Inside a servo motor's position sensor, this spindle carries a glass disc on a hub and is turned by a cross-slot coupling at up to 3000 rpm, with 40 N mm at peak acceleration. Measured rearward from the sensor's mounting plane, two bearings of 8 mm bore and 12.5 mm inner-ring diameter lie at 2.5 to 9.5 and 10.7 to 17.7 mm with a spacer between, and a hub of 5 mm bore and 7 mm length begins at 18 mm and must not press on the bearing. The coupling's 4 mm wide, 5.4 mm high tongue enters the spindle's front end at -5.8 mm; this end reaches forward through an 18 mm opening that lies at -0.5 to 2.5 mm. The disc must run true to a few microns; 20,000 a year.

Free-cutting stainless 303 is turned and parted from bar, slotted, and then ground where bearings and hub sit, so that the disc turns about the bearings' own axis.

The 16 mm head clears the 18 mm opening by 1 mm all round. Its slot is 4 mm wide and 5.5 mm deep, 0.1 mm deeper than the tongue is high, and has 0.8 mm lead-ins so that the tongue finds it unseen. Behind the slot 1.8 mm of metal closes the head.

An 11.5 mm step stops the first bearing and touches only its inner ring. The bearing seat is 8.005 mm, a light press. It ends at 18 mm, 0.3 mm past the second bearing, in a shoulder for the hub; pressing the hub on therefore loads the spindle and not the balls. The tip is 5.03 mm, 0.03 mm tight in the hub, and 7.5 mm long.

CAD program (build123d, mm):

```python
"""Encoder shaft. The first bearing stops on the step behind the head, the second on the spacer, and the disc's hub on a shoulder of its own."""

from build123d import *

FRONT_L, STACK_L, REAR_L = 34, 109, 49
REAR_X = FRONT_L + STACK_L
BREAK = 0.3
ENCODER_BEARING = (8, 22, 7, 12.5)
SPINDLE_TIGHT = 0.005
STUB_D = 16
SHAFT_END_X = 183
BASE_X = REAR_X + REAR_L
BASE_SHOULDER = 2.5
SLOT_W, SLOT_DEPTH, SLOT_LEAD, COUPLING_T, COUPLING_PLAY = 4, 5.5, 0.8, 2, 0.6
HEAD_Z = SHAFT_END_X + COUPLING_T + 2 * COUPLING_PLAY - BASE_X
HEAD_END, SPINDLE_STEP_D, SPINDLE_END = 1.5, 11.5, 25.5
HUB_Z = 18
HUB_SEAT_D = 5.03


def outline(corners, plane=Plane.XY):
    """A face through corners (u, v) or (u, v, radius)."""
    with BuildSketch() as shape:
        Polygon(*[corner[:2] for corner in corners], align=None)
        for u, v, radius in (corner for corner in corners if len(corner) == 3):
            fillet(shape.vertices().sort_by_distance((u, v, 0))[0], radius)
    face = shape.face()
    return plane * (face if face.normal_at().Z > 0 else -face)


def half_section(corners):
    """A face through corners (radius, z), to be revolved."""
    return outline(corners, Plane.XZ)


def coupling_slot():
    """A slot along x for one of the coupling's tongues, with its lead-in; it runs down from z = 0."""
    half = SLOT_W / 2
    side = [(half + SLOT_LEAD, 0), (half, -SLOT_LEAD), (half, -SLOT_DEPTH)]
    with BuildPart() as slot:
        extrude(outline([*side, *[(-y, z) for y, z in reversed(side)]], Plane.YZ), STUB_D, both=True)
    return slot.part


head, step, seat, tip = STUB_D / 2, SPINDLE_STEP_D / 2, (ENCODER_BEARING[0] + SPINDLE_TIGHT) / 2, HUB_SEAT_D / 2
with BuildPart() as shaft:
    revolve(half_section([(0, HEAD_Z), (head - 0.3, HEAD_Z), (head, HEAD_Z + 0.3), (head, HEAD_END), (step, HEAD_END), (step, BASE_SHOULDER), (seat, BASE_SHOULDER),
                          (seat, HUB_Z - BREAK), (seat - BREAK, HUB_Z), (tip, HUB_Z), (tip, SPINDLE_END - 0.5), (tip - 0.5, SPINDLE_END), (0, SPINDLE_END)]), Axis.Z)
    with Locations(Location((0, 0, HEAD_Z), (180, 0, 90))):
        add(coupling_slot(), mode=Mode.SUBTRACT)

result = shaft.part
```
